The gear shafts of a small servo end in glass-filled nylon mouldings, and the shafts alone would dig into them. A piece is needed between the two.

- Shaft: hardened steel, 2.0 mm, standing still, with up to 120 N across it at one end.
- Place: bosses 7.4 mm across. The seat in each can be moulded to suit, up to 1.75 mm deep.
- Gears turn against the exposed end at up to 3,970 rpm, in grease. Two are of hard-anodised aluminium, the fastest among them, and one is of steel. They mustn't rub on the nylon.
- In two of the three places the shaft enters blind, as a cover is lowered.
- The piece must stay in its seat when the cover is lifted off.
- Three go into each servo, which makes 60,000 a year.

Pressed straight into 1.4 mm of nylon, the shaft would bear with 120 / (2 × 1.4) = 43 MPa. A bush 5.5 mm across brings that down to about 20 MPa over the 1.1 mm that fully bears, between its own chamfer and the seat's, and still leaves a wall in the 7.4 mm boss.

It is turned from brass C360, which cuts quickly and runs well against steel. Hard-anodised aluminium is harsher on it, but spur gears hardly push endwise, and the faces are greased. Bore, nose and outside are made in one chucking, so they are true to each other. The bore is reamed to 2.01 mm for a close slip fit.

The outside is knurled to hold in the nylon, with a 0.2 mm chamfer to start it in the seat. On the exposed end a nose 3.8 mm across stands 0.1 mm proud, so the gear touches brass only. A 0.3 mm countersink in the nose catches a shaft that arrives unseen.

The model, in build123d:

```python
"""Shaft bush. Its origin lies in the end that goes into the seat; the nose is countersunk for the shaft."""

from build123d import *

LEAD_IN = 0.2
BREAK = 0.1
ENTRY = 0.3
BUSH_D = 5.5
BUSH_L = 1.5
BUSH_BORE = 2.01
BUSH_NOSE_D = 3.8


def half_section(points):
    """A closed run of (radius, z), to be revolved about Z."""
    with BuildSketch(Plane.XZ) as section:
        with BuildLine():
            Polyline(*points, close=True)
        make_face()
    return section.sketch


r, bore, shoulder = BUSH_D / 2, BUSH_BORE / 2, BUSH_L - BREAK
with BuildPart() as bush:
    revolve(half_section([(bore, 0), (r - LEAD_IN, 0), (r, LEAD_IN), (r, shoulder), (BUSH_NOSE_D / 2, shoulder), (BUSH_NOSE_D / 2, BUSH_L),
                          (bore + ENTRY, BUSH_L), (bore, BUSH_L - ENTRY)]), Axis.Z)

result = bush.part
```
